Each cylinder needs two end stops for its piston, one above and one below, so 10,000 a year; one design should serve both. Each sits in a round recess, 34 mm across its floor and 33.2 mm at its mouth, 1.5 mm deep. From the recess floor, the fixed stop face is met at 2.5 mm, and it is flat between 26.5 and 33.9 mm diameter. The upper one goes round a 25 mm rod, the lower one round a 24 mm pocket that must stay open.

The moving parts weigh about 0.48 kg and arrive at up to 500 mm/s; air then presses with up to 1,257 N. When the piston starts back, air from outside must be able to reach the space inside the stop. Fitting is by hand, without glue.

The piston arrives with ½ x 0.48 x 0.5² = 0.06 J, which a thin elastic ring can take. Urethane of 95 Shore A is soft enough to snap into the recess by hand and tough enough to stay there.

The ring is 34 mm outside, 27 mm inside and 2.5 mm thick. Its outer wall slopes in at 15 degrees to match the recess, so it is held without glue and stands 1 mm proud. The bore clears both the rod and the pocket.

Four notches, 0.7 mm deep, cross the working face and let air through while the ring rests on its stop. About 230 mm² of face remains, so 1,257 N presses it at 5.4 MPa.

At this number a mould pays. The ring parts at its wide face, the sloping outside releases freely, and the bore has 2 degrees of draft.

The model, in FreeCAD:

```python
"""Bumper."""

from math import radians, tan

import FreeCAD as App
import Part
from FreeCAD import Vector

BUMPER_D = 34
BUMPER_BORE = 27
BUMPER_T = 2.5
DOVETAIL, BUMPER_DRAFT = 15, 2
NOTCHES, NOTCH_R, NOTCH_DEPTH = 4, 2.5, 0.7  # let air past a bumper that rests on its stop

top_d = BUMPER_D - 2 * BUMPER_T * tan(radians(DOVETAIL))
top_bore = BUMPER_BORE - 2 * BUMPER_T * tan(radians(BUMPER_DRAFT))
bumper = Part.makeCone(BUMPER_D / 2, top_d / 2, BUMPER_T)
bumper = bumper.cut(Part.makeCone(BUMPER_BORE / 2, top_bore / 2, BUMPER_T))

notch = Part.makeCylinder(
    NOTCH_R,
    BUMPER_D / 2,
    Vector(BUMPER_D / 4, 0, BUMPER_T - NOTCH_DEPTH + NOTCH_R),
    Vector(1, 0, 0),
)
for i in range(NOTCHES):
    bumper = bumper.cut(notch.rotated(Vector(0, 0, 0), Vector(0, 0, 1), 45 + i * 360 / NOTCHES))

result = bumper
Part.show(result)
```
